The pocket for the encoder batteries on a robot's base needs a lid. It is opened every few years and must keep grinding dust and spatter out in between.

The pocket's rim is milled on top and as cast at its sides. It is 80.4 × 170.4 mm outside, with corners of about 7 mm, and the opening is 68 × 142 mm. Both are centred on the same point. Four M4 threads lie at ±31 mm along the short side and ±78 mm along the long side. Nothing inside comes closer than 2 mm to the rim's level. Above it the robot's turret swings past, 10 mm over the rim at the long side next to the turret and 26 mm over it further out.

Somebody will lean a hand or a tool on it, but it carries nothing else. The robot is painted, and this is in plain view. Plan for 1,200 a year.

A flat plate is all this needs. I cut it by laser from 2 mm DC01 steel, which needs no tool at this volume and shrugs off spatter. It is tumbled, so that hands meet no sharp edge, and painted like the robot.

The outline is 80 × 170 mm with 7 mm corners. That is 0.2 mm inside the rim all round. The screws have 0.25 mm of play, and the rim's cast sides can be off by half a millimetre or more, so an edge may still stand slightly proud. Tumbling has rounded it, so it won't cut. The plate lies on a band 6 mm wide along the sides and 14 mm at the ends, where the screws are. Liquid gasket on that band keeps the dust out.

The four holes are 4.5 mm, on 62 × 156 mm. Their centres are 9 and 7 mm from the edges, so a 7 mm screw head stays well on the plate. The underside is flat, which leaves the 2 mm above the batteries untouched. With its 4 mm screw heads the lid stands 6 mm above the rim, so the turret clears it. The turret can trap a hand there, though, so nobody should lean on the lid until the robot's drives are off.

CAD program (CadQuery, mm):

```python
"""Battery lid. Its underside lies on z = 0 and its centre at x = -231, y = 0, since the origin is on the axis about which the robot's turret turns. x runs along the short side."""

import cadquery as cq


def grid(us, vs):
    return [(u, v) for u in us for v in vs]


SHEET = 2
CLEAR = {3: 3.4, 4: 4.5, 5: 5.5, 6: 6.6, 8: 9, 10: 11, 16: 18}
BATTERY_LID_SCREWS = grid((-262, -200), (-78, 78))

result = (
    cq.Workplane("XY")
    .center(-231, 0)
    .rect(80, 170)
    .extrude(SHEET)
    .edges("|Z")
    .fillet(7)
    .cut(cq.Workplane("XY").pushPoints(BATTERY_LID_SCREWS).circle(CLEAR[4] / 2).extrude(SHEET))
)
```
